On the left of the robot's hand, two equal spur gears carry the tool drive past the tilt joint. I need their case, which also supports that side of the hand. Origin at the wrist centre, y outward along the tilt axis, x forward.

Gears: 87 mm over the teeth, on x = 0 and x = 84, from y = 77 to 88, with end screws out to 97. Tilt journal: bearing 45 x 58 x 7 at y = 68 to 75, lip seal 50 x 62 x 7 at 59 to 66. Second shaft: bearings 20 x 32 x 7 at y = 24 to 31 and 68 to 75, 0.5 mm shims behind.

The hand's housing offers a face at y = 66, a 44 mm bore on x = 84, and M6 threads at x = 68 and 88, z = ±60. A flat lid on a 1.2 mm gasket will follow your outline.

The tilt bearing takes about 1.7 kN, the teeth 710 N at peak. Grease inside, coolant outside. 1,500 yearly.

Two things want to locate this case: the tilt bearing and the 44 mm bore. Both can't. I let the bearing centre it and relieve the spigot 0.2 mm toward and away from the tilt axis, so the spigot only sets the angle. Two 6 mm dowels, reamed with the housing at assembly, then fix it.

It is sand cast in A356, light enough for the hand, and milled from both sides. The outline is a 192 x 108 mm oblong round both gears, with 2 mm beyond the teeth. The rim is about 8.5 mm wide, enough for ten M4 lid screws. The lid face at y = 97 leaves the gasket's 1.2 mm over the end screws.

The floor is 9 mm thick where it is milled to meet the housing and 12 mm round the tilt axis, where its underside stays as cast. It holds the two outer bearings. A 42 mm long spigot carries the second shaft's inner bearing and an O-ring. Ears 12 mm thick reach out to the M6 threads, clear of the gear room. Two M10 ports, top and bottom, fill and vent the grease.

The part in build123d (millimetres):

```python
"""Gear case."""

import math
from functools import cache
from typing import NamedTuple
from build123d import *

STOCK = 3  # left on castings where they are machined
DRAFT = 1.1  # degrees, on their walls that the pattern forms
GASKET = 1.2


def facing(way, at=(0, 0, 0), x_dir=None):
    """The plane through a point that looks along "+x", "-y", ..."""
    normal = Vector(*(float(way[0] + "1") * (way[1] == axis) for axis in "xyz"))
    return Plane(at, x_dir or ((0, 1, 0) if way[1] == "x" else (1, 0, 0)), normal)


def turned_over(plane):
    return Plane(plane.origin, plane.x_dir, -plane.z_dir)


def beside(plane, x=0, y=0, z=0, spin=0):
    return Plane(plane.location * Pos(x, y, z) * Rot(0, 0, spin))


def polar(r, angle):
    return r * math.cos(math.radians(angle)), r * math.sin(math.radians(angle))


def circle_of(r, count, first=0):
    return [polar(r, first + 360 * k / count) for k in range(count)]


def rod(d, z0, z1, plane=Plane.XY, at=(0, 0)):
    return Solid.make_cylinder(d / 2, abs(z1 - z0), beside(plane, *at, min(z0, z1)))


def cone(d0, d1, z0, z1, plane=Plane.XY, at=(0, 0)):
    return Solid.make_cone(d0 / 2, d1 / 2, z1 - z0, beside(plane, *at, z0))


def outline(corners):
    """A closed wire through corners (x, y) or (x, y, fillet radius)."""
    points, edges, ends = [Vector(c[0], c[1]) for c in corners], [], []
    for k, corner in enumerate(corners):
        p, r = points[k], corner[2] if len(corner) > 2 else 0
        a, b = (points[k - 1] - p).normalized(), (points[(k + 1) % len(points)] - p).normalized()
        half = math.radians(a.get_angle(b)) / 2
        run = r / math.tan(half)
        ends.append((p + a * run, p + (a + b).normalized() * (r / math.sin(half) - r) if r else None, p + b * run))
    for (start, middle, end), after in zip(ends, ends[1:] + ends[:1]):
        if middle is not None:
            edges.append(Edge.make_three_point_arc(start, middle, end))
        if (after[0] - end).length > 1e-6:
            edges.append(Edge.make_line(end, after[0]))
    return Wire(edges)


def oblong(w, h, r, at=(0, 0)):
    return [(at[0] + i * w / 2, at[1] + j * h / 2, r) for i, j in ((-1, -1), (1, -1), (1, 1), (-1, 1))]


def slab(corners, z0, z1, plane=Plane.XY):
    return Solid.extrude(plane.offset(z0) * Face(corners if isinstance(corners, Wire) else outline(corners)), plane.z_dir * (z1 - z0))


def drawn_back(corners, step):
    """Anticlockwise corners, moved inward."""
    points, out = [Vector(c[0], c[1]) for c in corners], []
    for k, corner in enumerate(corners):
        a, b = (points[k] - points[k - 1]).normalized(), (points[(k + 1) % len(points)] - points[k]).normalized()
        p = points[k] + Vector(-a.Y - b.Y, a.X + b.X) * (step / (1 + a.dot(b)))
        out.append((p.X, p.Y, max(corner[2] - step * math.copysign(1, a.cross(b).Z), 3) if len(corner) > 2 and corner[2] else 0))
    return out


def drafted(corners, z0, z1, degrees=1.5, plane=Plane.XY):
    """A slab that narrows from z0 toward z1; its corners run anticlockwise."""
    top = drawn_back(corners, abs(z1 - z0) * math.tan(math.radians(degrees)))
    return Solid.make_loft([plane.offset(z0) * outline(corners), plane.offset(z1) * outline(top)], ruled=True)


def chamfered(profile):
    """Corners (radius, z); a third number chamfers that corner."""
    out = []
    for k, corner in enumerate(profile):
        p = Vector(corner[:2])
        ways = [(Vector(profile[i % len(profile)][:2]) - p).normalized() for i in (k - 1, k + 1)]
        out += [(q.X, q.Y) for q in ([p + way * corner[2] for way in ways] if len(corner) > 2 and corner[2] else [p])]
    return out


def half_section(profile):
    """The sketch that is revolved about z."""
    return Plane.XZ * Face(outline(chamfered(profile)))


def spun(profile, plane=Plane.XY):
    return plane * Solid.revolve(half_section(profile), 360, Axis.Z)


PITCH = {3: 0.5, 4: 0.7, 5: 0.8, 6: 1, 8: 1.25, 10: 1.5, 12: 1.75, 20: 2.5}
CLEARANCE = {3: 3.4, 4: 4.5, 5: 5.5, 6: 6.6, 8: 9, 10: 11, 12: 13.5, 20: 24}
HEAD = {3: 5.5, 4: 7, 5: 8.5, 6: 10, 8: 13, 10: 16, 12: 18, 20: 30}
POINT = 0.3  # a drill's point, over its diameter
LEAD = 0.8  # lead-in chamfer of a seat
SPOT_FACE = 1.5
TIGHT = 0.007  # a press fit's interference, on the radius
SLIP = 0.02  # play of a bearing's outer ring in its bore
FIT, WIDE_FIT = 0.04, 0.08  # play that comes off a pilot's diameter; the spigot has the wide one


class Seat(NamedTuple):
    """A round cut that stands on its floor. With mouth, it is a fit that has a lead-in at that height."""
    plane: Plane
    d: float
    height: float
    mouth: float = 0

    def tools(self):
        r = self.d / 2
        wall = [(r, self.mouth - LEAD), (r + LEAD, self.mouth), (r + LEAD, self.height)] if self.mouth else [(r, self.height)]
        return [spun([(0, 0), (r, 0), *wall, (0, self.height)], self.plane)]


class Flat(NamedTuple):
    """A face that is milled off within an outline, round an island (x, y, diameter) if it has one."""
    plane: Plane
    corners: list
    height: float = STOCK + 1
    island: tuple = ()

    def tools(self):
        tool = slab(self.corners, 0, self.height, self.plane)
        return [tool - rod(self.island[2], -1, self.height + 1, self.plane, self.island[:2]) if self.island else tool]


class Holes(NamedTuple):
    """Holes that go in at a plane: "drilled", "tapped", "reamed", or "sunk" with a flat floor."""
    plane: Plane
    points: list
    d: float
    depth: float
    kind: str = "drilled"
    above: float = 1

    def drill(self):
        """The drill's diameter, and how deep its full diameter goes."""
        if self.kind == "tapped":
            return round(self.d - PITCH[self.d] + 0.01, 1), self.depth + 2 * PITCH[self.d]
        return (self.d - 0.2, self.depth + 1) if self.kind == "reamed" else (self.d, self.depth)

    def piloted(self):
        """The same holes as the drill leaves them."""
        d, depth = self.drill()
        return self._replace(d=d, depth=depth, kind="drilled")

    def tools(self):
        (d, depth), r = self.drill(), self.d / 2
        floor = [(0, -depth)] if self.kind == "sunk" else [(0, -depth - POINT * d), *([(d / 2, -depth), (d / 2, -self.depth)] if d < self.d else [])]
        tool = spun([*floor, (r, -self.depth), (r, self.above), (0, self.above)])
        return [tool.moved(self.plane.location * Pos(*p)) for p in self.points]

    def threads(self):
        return [{"male": False, "d": self.d, "pitch": PITCH[self.d], "from": self.plane.from_local_coords((*p, 0)), "to": self.plane.from_local_coords((*p, -self.depth))} for p in self.points]


class Screws(NamedTuple):
    """Cap screws whose heads bear on a plane, and that pass through grip before their thread holds."""
    plane: Plane
    points: list
    size: int
    length: int
    grip: float
    locked: bool = False

    def through(self, depth=None):
        return Holes(self.plane, self.points, CLEARANCE[self.size], (depth or self.grip) + 0.5)

    def sunk(self, depth):
        return Holes(self.plane.offset(depth), self.points, HEAD[self.size] + 1, depth, "sunk")

    def tapped(self, depth=None):
        return Holes(self.plane.offset(-self.grip), self.points, self.size, depth or self.length - self.grip + 2 * PITCH[self.size], "tapped")

    def spot_faced(self, d=None):
        return Holes(self.plane.offset(SPOT_FACE), self.points, d or HEAD[self.size] + 2, SPOT_FACE, "sunk", STOCK)


class Dowels(NamedTuple):
    plane: Plane
    points: list
    d: int
    length: int

    def reamed(self):
        return Holes(self.plane, self.points, self.d, self.length / 2, "reamed")

    def slots(self):
        """In a reducer, which its pilot centres: they point at its axis."""
        wide = self.d + FIT / 2
        return [slab(oblong(wide + 1, wide, wide / 2), 0, self.length / 2 + 1, beside(self.plane, x, y, spin=math.degrees(math.atan2(y, x)))) for x, y in self.points]


GREASE_PLUG = 10
BEARINGS = {"6804": (20, 32, 7), "6805": (25, 37, 7), "6206": (30, 62, 16), "6908": (40, 62, 12), "6809": (45, 58, 7), "6010": (50, 80, 16), "6813": (65, 85, 10)}


def housed(number):
    """The bore that a bearing slides into; only its inner ring is pressed."""
    return BEARINGS[number][1] + SLIP


def journal(number):
    """The radius that a bearing is pressed onto."""
    return BEARINGS[number][0] / 2 + TIGHT


SEAL_OUTSIDE = 62
SEAL_WIDTH = 7
SHIM = 0.5  # as drawn; the thickness is picked to set a bevel pair's backlash and a shaft's end play
BEVEL_BACK = -31
CROSS_X = 84  # from J5, the tilt axis, to the second shaft
CROSS_COLLAR = 68
PLATE = 4


def plate_screws(plane, points, size=6, length=16):
    """Screws that hold a plate and its gasket on a machined face."""
    return Screws(plane.offset(GASKET + PLATE), points, size, length, GASKET + PLATE)


LEFTWARD = facing("+y")
RIGHTWARD = facing("-y")
JOURNAL = (2 * journal("6809"), CROSS_COLLAR, CROSS_COLLAR + 7)
CROSS_SEAT, CROSS_BORE = -BEVEL_BACK, 28
NEAR_FLOOR, FAR_FLOOR = CROSS_SEAT + SHIM, CROSS_COLLAR - SHIM - 0.1  # under the shims of a cross shaft's bearings, which leave it that end play
TILT_HALF = 66
TILT_POCKET = 44
CASE_R, CASE_LID, CASE_EAR = 54, 94, 12
CASE_SCREWS = Screws(LEFTWARD.offset(TILT_HALF + CASE_EAR), [(x, z) for x in (68, 88) for z in (-60, 60)], 6, 25, CASE_EAR)
LID_FACE = LEFTWARD.offset(CASE_LID + 3)
LID_OUTLINE = oblong(CROSS_X + 2 * CASE_R, 2 * CASE_R, CASE_R, (CROSS_X / 2, 0))
LID_SCREWS = plate_screws(LID_FACE, [(x + CROSS_X * (x > 0), y) for x, y in circle_of(CASE_R - 4.5, 8, 22.5)] + [(CROSS_X / 2, side * (CASE_R - 4.5)) for side in (-1, 1)], 4, 12)
CROSS_AXIS = beside(LEFTWARD, CROSS_X)
CASE_BOSS_D, CASE_SEAL_Y = 72, TILT_HALF - SEAL_WIDTH
CASE_DOWELS = Dowels(LEFTWARD.offset(TILT_HALF), [(78, -60), (78, 60)], 6, 20)  # drilled and reamed through both on the built wrist, once the bearing has centred the gear case on J5
CASE_DOWEL_HOLES = Holes(CASE_SCREWS.plane, CASE_DOWELS.points, CASE_DOWELS.d, CASE_EAR + 2, "reamed", 3)  # until then the case has them 0.2 under size, to guide the drill, and the tilt housing has none
CASE_FLOAT = 0.2  # the case's spigot is relieved so far toward J5 and away from it: it only clocks the case, and leaves the centring to the bearing


@cache
def gear_case_casting():
    face, floor = TILT_HALF, JOURNAL[2]
    with BuildPart() as case:
        add(drafted(drawn_back(LID_OUTLINE, -0.7), face - STOCK, CASE_LID + 3 + STOCK, DRAFT, LEFTWARD))
        add(drafted(oblong(38, 2 * TILT_HALF + 3, 7, (78, 0)), face - STOCK, face + CASE_EAR + SPOT_FACE, DRAFT, LEFTWARD))
        add([cone(TILT_POCKET + 2 * STOCK - 1, TILT_POCKET + 2 * STOCK + 1, CROSS_SEAT - 7 - STOCK, face, CROSS_AXIS), cone(CASE_BOSS_D, CASE_BOSS_D + 2, CASE_SEAL_Y - STOCK, face, LEFTWARD)])
        add([slab(drawn_back(LID_OUTLINE, 8.5), floor + 2, 120, LEFTWARD), rod(46, CASE_SEAL_Y - 9, floor + 3, LEFTWARD), rod(CROSS_BORE - 2 * STOCK, 0, floor + 3, CROSS_AXIS)], mode=Mode.SUBTRACT)
    return case.part


CROSS_UNDER = turned_over(CROSS_AXIS)
CASE_PORTS = [Holes(facing(way, (20, 85, side * CASE_R)), [(0, 0)], GREASE_PLUG, 12, "tapped") for way, side in (("+z", 1), ("-z", -1))]
GEAR_CASE_CUTS = [Flat(LID_FACE, drawn_back(LID_OUTLINE, -4)), Flat(LEFTWARD.offset(JOURNAL[2]), drawn_back(LID_OUTLINE, 9), 3), Seat(LEFTWARD.offset(JOURNAL[1]), housed("6809"), 8, 7), Seat(LEFTWARD.offset(TILT_HALF - 1), 54, 4),
                  Seat(CROSS_AXIS.offset(FAR_FLOOR), housed("6804"), JOURNAL[2] - FAR_FLOOR + 1, JOURNAL[2] - FAR_FLOOR), Seat(CROSS_AXIS.offset(CROSS_SEAT - 1), CROSS_BORE, JOURNAL[1] - CROSS_SEAT + 2), LID_SCREWS.tapped(),
                  CASE_SCREWS.through(CASE_EAR + STOCK)._replace(above=3), CASE_SCREWS.spot_faced(11), CASE_DOWEL_HOLES.piloted(),
                  Seat(CROSS_UNDER.offset(7 - CROSS_SEAT), TILT_POCKET + 10, STOCK + 1), Seat(CROSS_UNDER.offset(-NEAR_FLOOR), housed("6804"), NEAR_FLOOR - CROSS_SEAT + 8, NEAR_FLOOR - CROSS_SEAT + 7),
                  Seat(RIGHTWARD.offset(-CASE_SEAL_Y), CASE_BOSS_D + 4, STOCK + 1), Seat(RIGHTWARD.offset(-TILT_HALF), SEAL_OUTSIDE, SEAL_WIDTH + 1, SEAL_WIDTH),
                  *[Flat(CROSS_UNDER.offset(-TILT_HALF), oblong(112, 146, 10, (10, 0)), TILT_HALF - CROSS_SEAT + 8, (x, 0, TILT_POCKET - WIDE_FIT)) for x in (-CASE_FLOAT, CASE_FLOAT)], *CASE_PORTS]
GEAR_CASE_GROOVE = Flat(CROSS_AXIS.offset(TILT_HALF - 12), oblong(TILT_POCKET + 2, TILT_POCKET + 2, TILT_POCKET / 2 + 1), 2, (0, 0, TILT_POCKET - 2.4))  # for a 1.5 cord
blank = gear_case_casting()
features = [*GEAR_CASE_CUTS, GEAR_CASE_GROOVE, CASE_DOWEL_HOLES]

with BuildPart() as piece:
    add(blank)
    for feature in features:
        add(feature.tools(), mode=Mode.SUBTRACT, clean=False)

result = piece.part
```
